Air from two valves in a pipette controller has to meet in one sealed space, between the flat back of a valve block and its cover. This part seals that space. The valves are 21.47 mm apart, and open in the block's face with holes of 4.6 and 7.0 mm. The cover has a recess 0.75 mm deep: two circles of 10.5 mm on the valve axes, joined by a neck 6.7 mm wide. Cover and block meet face to face round it. At full stroke a 3.94 mm stem stands 0.3 mm out of the smaller hole and must touch nothing. Pressure may reach 50 kPa above or 30 kPa below the air outside, and air must pass freely between the valves. The yearly need is 10,000.

One closed loop that follows the recess seals both valves at once and leaves the middle open as the air passage. It is moulded in silicone, which is soft enough to seal under small screws.

The loop is 1 mm thick in a 0.75 mm gap, a squeeze of 25% that the recess sets and the screws can't exceed. Its band is 1.1 mm wide, with edges rounded by 0.45 mm. Outside, the loop measures 10 mm round each valve and 6.2 mm at the neck, which leaves 0.25 mm all round for the rubber to spread.

Inside, it is 7.8 mm across at the valves, so it clears both the 7.0 mm hole and the moving stem. The neck's opening is 4 mm wide and 0.75 mm high, or 3 mm² for the air.

CAD program (CadQuery, mm):

```python
"""Valve gasket."""

import math
import cadquery as cq

TILT = 10
TRIGGER_PITCH = 21.8
GASKET_T = 1
VALVE_PITCH = TRIGGER_PITCH * math.cos(math.radians(TILT))


def dumbbell(end_d, waist):
    end_r = end_d / 2
    x = waist / 2
    corner_r = 1
    # centre of the corner arc, tangent to the end circle and the waist
    cx = x + corner_r
    cy = math.sqrt((end_r + corner_r) ** 2 - cx**2)
    # where the corner arc meets the end circle
    tx = cx * end_r / (end_r + corner_r)
    ty = cy * end_r / (end_r + corner_r)
    return (
        cq.Workplane("XY")
        .moveTo(x, cy)
        .lineTo(x, VALVE_PITCH - cy)
        .tangentArcPoint((tx, VALVE_PITCH - ty), relative=False)
        .threePointArc((0, VALVE_PITCH + end_r), (-tx, VALVE_PITCH - ty))
        .tangentArcPoint((-x, VALVE_PITCH - cy), relative=False)
        .lineTo(-x, cy)
        .tangentArcPoint((-tx, ty), relative=False)
        .threePointArc((0, -end_r), (tx, ty))
        .tangentArcPoint((x, cy), relative=False)
        .close()
        .extrude(-GASKET_T)
    )


result = (
    dumbbell(10, 6.2)
    .cut(dumbbell(7.8, 4))  # the air passage between the valves
    .faces("|Z")
    .edges()
    .fillet(0.45)
)
```
